- On a racing drone's lower deck, this piece is the nut for two arm screws and the post for one corner of the circuit boards.
- Datum: post axis at the deck's top face.
- The deck is 2 mm thick, with 4.5 mm holes on the post axis and 9.1 mm to one side.
- M3 screws come up through both holes. The one on the post axis ends 2 mm above the deck, the other 4 mm above.
- Screws are tightened to 0.9 N m, about 1.5 kN of pull, and are undone from below when an arm is changed. Nobody can reach the piece then, so it must neither turn nor fall out.
- From above, the post takes an M3 spacer with a 6 mm stud.
- Outdoor use, wet grass; 12,000 a year. No budget for moulds.

Two spigots do the holding. Each is 4.54 mm across, pressed into its 4.5 mm deck hole, and a pair of them cannot rotate. At 1.8 mm long they stay inside the 2 mm deck, and the thread runs down through them. That gives the screws 3.8 mm of thread under the post and 5.8 mm at the side.

The block is milled from 6061-T6 flat bar, which needs no mould, then tapped, tumbled and black anodised against the wet. Its body is a round-ended bar, 6.4 mm wide and 4.5 mm high, just above the end of the longer screw.

The post is 5 mm across and 8.5 mm high. That height is a sum: 2 mm of screw from below, 6 mm of stud from above and 0.5 mm between them. One M3 thread runs through from end to end, with a small countersink at each mouth.

The part in CadQuery (millimetres):

```python
"""Nut block. The nut of an arm's two outer screws. Its post carries the board stack."""

import math
import cadquery as cq

ARM_T = 4
DECK_T = 2
PAD_H = 12
ARM_Z = PAD_H
CLAMP_Z = ARM_Z - DECK_T
LOWER_Z = ARM_Z + ARM_T
BAY_Z = LOWER_Z + DECK_T
M3 = 3
POST_SCREW_L = 10
STACK = 30.5  # the standard square of flight controllers, M3
POST_HOLE = (STACK / 2, STACK / 2)
OUTER_HOLE = (23.4, 11.2)
NUT_W, NUT_H = 6.4, 4.5
POST_D = 5
STACK_STUD, STUD_SPARE = 6, 0.5  # the stud of a standard M3 board spacer or rubber bobbin, and its room above the post screw
POST_H = CLAMP_Z + POST_SCREW_L + STUD_SPARE + STACK_STUD - BAY_Z
NUT_SPAN = math.dist(POST_HOLE, OUTER_HOLE)
THREAD_LEAD = 0.2  # countersink at the mouth of each thread
SPIGOT_HOLE, SPIGOT_PRESS, SPIGOT_L, SPIGOT_LEAD = 4.5, 0.04, 1.8, 0.3
SPIGOT_D = SPIGOT_HOLE + SPIGOT_PRESS

threads = [(0, 0), (NUT_SPAN, 0)]
post = cq.Workplane("XY").circle(POST_D / 2).extrude(POST_H)
spigots = (
    cq.Workplane("XY")
    .pushPoints(threads)
    .circle(SPIGOT_D / 2)
    .extrude(-SPIGOT_L)
    .faces("<Z")
    .edges()
    .chamfer(SPIGOT_LEAD)
)
block = (
    cq.Workplane("XY")
    .center(NUT_SPAN / 2, 0)
    .slot2D(NUT_SPAN + NUT_W, NUT_W)
    .extrude(NUT_H)
    .union(post)
    .union(spigots)
    .copyWorkplane(cq.Workplane("XY", origin=(0, 0, POST_H)))
    .pushPoints(threads)
    .hole(M3)
)

result = block.edges("%CIRCLE").edges(cq.selectors.RadiusNthSelector(0)).chamfer(THREAD_LEAD)
```
